A 1U drawer needs a middle slide member that comes out 122 mm; the drawer then runs 115 mm further on it. Positions are with everything open, in mm: x from the middle, y back from the rack face, z up.

The housing's ledges, top z 1.3, lie outside x ±206 and start at y 1.2. Its inner sides are at x ±215.5. Guides reach in to x ±210.5, undersides z 11.9, at y 53 to 67 and 109.5 to 123.5; the latter's rear edges are the stop. Shut, fixed stops stand at y 249, outside x ±208.5, z 4 to 13.

The drawer's floor rides at z 2.8, its sides at x ±213.4. Catches under it (x ±185, 1.5 deep, front faces y -30) need something to stop them. The panel's back, at y -235.8, pushes the member home. The panel's lower flange, within x ±200 and with its top at z 1.4, reaches back to y -227 and must clear the member when shut. Shut, M20 glands stick out over its rear at x ±119 and ±170, z 18.

It goes in from the front and must then stay in. Each side's front end carries 28 N. Yearly need: 4,000.

Two angle arms and a rear strap, cut by laser from one sheet of 1.5 mm galvanised DX51D, fill the height between ledge and drawer floor. Zinc sheet needs no paint, which would take part of the sliding play.

Each arm reaches forward to y -120.8, where the shut panel meets it. The bending moment peaks at the ledge's front end: 28 N x 122 mm = 3,400 N·mm. A 27 mm foot with a web up to z 11.2 has a modulus of about 40 mm³, so it sees 85 MPa. The web leaves 0.7 mm under the guides and tapers towards the tip, where the moment falls.

Shoulders 7 mm wide on the arms' inner edges stop the drawer's catches. Two dogs at the rear meet the guides when open and the fixed stops when pushed too far. They stay flat while the carriage slides in under the guides, and are bent up afterwards. The strap has a stiffening lip, kept within x ±100 to clear the glands.

The part in CadQuery (millimetres):

```python
"""Carriage. flat_dogs: the length of the dogs in the blank, before they are bent up."""

import cadquery as cq

T, BEND_R, CORNER_R = 1, 1, 2
HALF_W, REAR_Y = 216.5, 246
BOTTOM_Z = 0.3
HOLD_Z = 11.9
GUIDE = (14, 5.5)
GUIDES_Y = (60, 116.5)
PANEL_T = 1.2
FLANGE = 10
CARRIAGE_T, CARRIAGE_R, CARRIAGE_Z = 1.5, 1.2, BOTTOM_Z + T
CARRIAGE_BEND, SIDE_PLAY = CARRIAGE_R + CARRIAGE_T, 0.3
CARRIAGE_X, ARM_X, TIP_X, STRAP_W = HALF_W - T - SIDE_PLAY, 188, 203, 18
TOP_PLAY = 0.7  # of the carriage under the guides, with room for bends and paint
WEB_Z, TIP_Z, TAPER_Y = HOLD_Z - TOP_PLAY, 7.5, -10
END_Y = GUIDES_Y[1] + GUIDE[0] / 2 - CARRIAGE_R
CARRIAGE_OUT = REAR_Y + BEND_R - END_Y - CARRIAGE_BEND
TIP_Y = PANEL_T - CARRIAGE_OUT
DOG_X, DOG_Z = (192.5, CARRIAGE_X - CARRIAGE_BEND), 13.5  # two dogs, bent up after fitting, meet the guides and the back stops
STRAP_LIP_X, STRAP_LIP_Z = 100, 7.5  # stiffens the strap between the glands
SHOULDER, CATCH_Y = (7, 12), -30  # the drawer's catches meet these shoulders
DRAWER_Z = CARRIAGE_Z + CARRIAGE_T


def outline(*points):
    """Sketch from corners (u, v) or (u, v, radius)."""
    sketch = cq.Sketch().polygon([p[:2] for p in (*points, points[0])])
    for u, v, radius in (p for p in points if len(p) == 3):
        corner = cq.selectors.NearestToPointSelector((u, v, 0))
        sketch = sketch.reset().vertices(corner).fillet(radius)
    return sketch.reset()


def folded(start, end, top):
    """Section of the bent sheet: along the floor from start to end, then up to top."""
    inside = end - CARRIAGE_T
    return outline((start, CARRIAGE_Z), (end, CARRIAGE_Z, CARRIAGE_BEND), (end, top),
                   (inside, top), (inside, DRAWER_Z, CARRIAGE_R), (start, DRAWER_Z))


def flange(x0, x1, top):
    """Flange bent up behind the strap, with rounded tips."""
    return (
        cq.Workplane("YZ", origin=(x0, 0, 0))
        .placeSketch(folded(END_Y - CARRIAGE_T, END_Y + CARRIAGE_BEND, top))
        .extrude(x1 - x0)
        .edges("|Y and >Z")
        .fillet(CORNER_R)
    )


def arm_corners():
    """Corners (x, y, radius) along the inner edge of a carriage's arm, from the strap to the tip."""
    nose_x = ARM_X - SHOULDER[0]
    return [(ARM_X, END_Y - STRAP_W, 6), (ARM_X, CATCH_Y, 1), (nose_x, CATCH_Y, 1), (nose_x, CATCH_Y - SHOULDER[1], 6),
            (TIP_X, TIP_Y + FLANGE + 3, 6), (TIP_X, TIP_Y, CORNER_R)]


def web_corners():
    """Corners (y, z, radius) along the top of an arm's web, from its tip."""
    return [(TIP_Y, TIP_Z, CORNER_R), (TAPER_Y, WEB_Z, 6), (END_Y, WEB_Z, 1)]


flat_dogs = 0

web = (
    cq.Workplane("YZ")
    .placeSketch(outline((END_Y, 0), *web_corners()[::-1], (TIP_Y, 0)))
    .extrude(HALF_W)
)
opening = (
    cq.Workplane("XY")
    .placeSketch(outline((0, TIP_Y - 1), (CARRIAGE_X, TIP_Y - 1), (CARRIAGE_X, TIP_Y),
                         *arm_corners()[::-1], (0, END_Y - STRAP_W)))
    .extrude(DRAWER_Z)
)
half = (
    cq.Workplane("XZ", origin=(0, END_Y, 0))
    .placeSketch(folded(0, CARRIAGE_X, WEB_Z))
    .extrude(END_Y - TIP_Y)
    .intersect(web)
    .cut(opening)
)

# The strap's lip, and the dog
if flat_dogs:
    dog = (
        cq.Workplane("XY", origin=(DOG_X[0], END_Y, CARRIAGE_Z))
        .box(DOG_X[1] - DOG_X[0], flat_dogs, CARRIAGE_T, centered=False)
        .edges("|Z and >Y")
        .fillet(CORNER_R)
    )
else:
    dog = flange(*DOG_X, DOG_Z)
lip = flange(-STRAP_LIP_X, STRAP_LIP_X, STRAP_LIP_Z)

result = half.union(dog).mirror("YZ", union=True).union(lip)
```
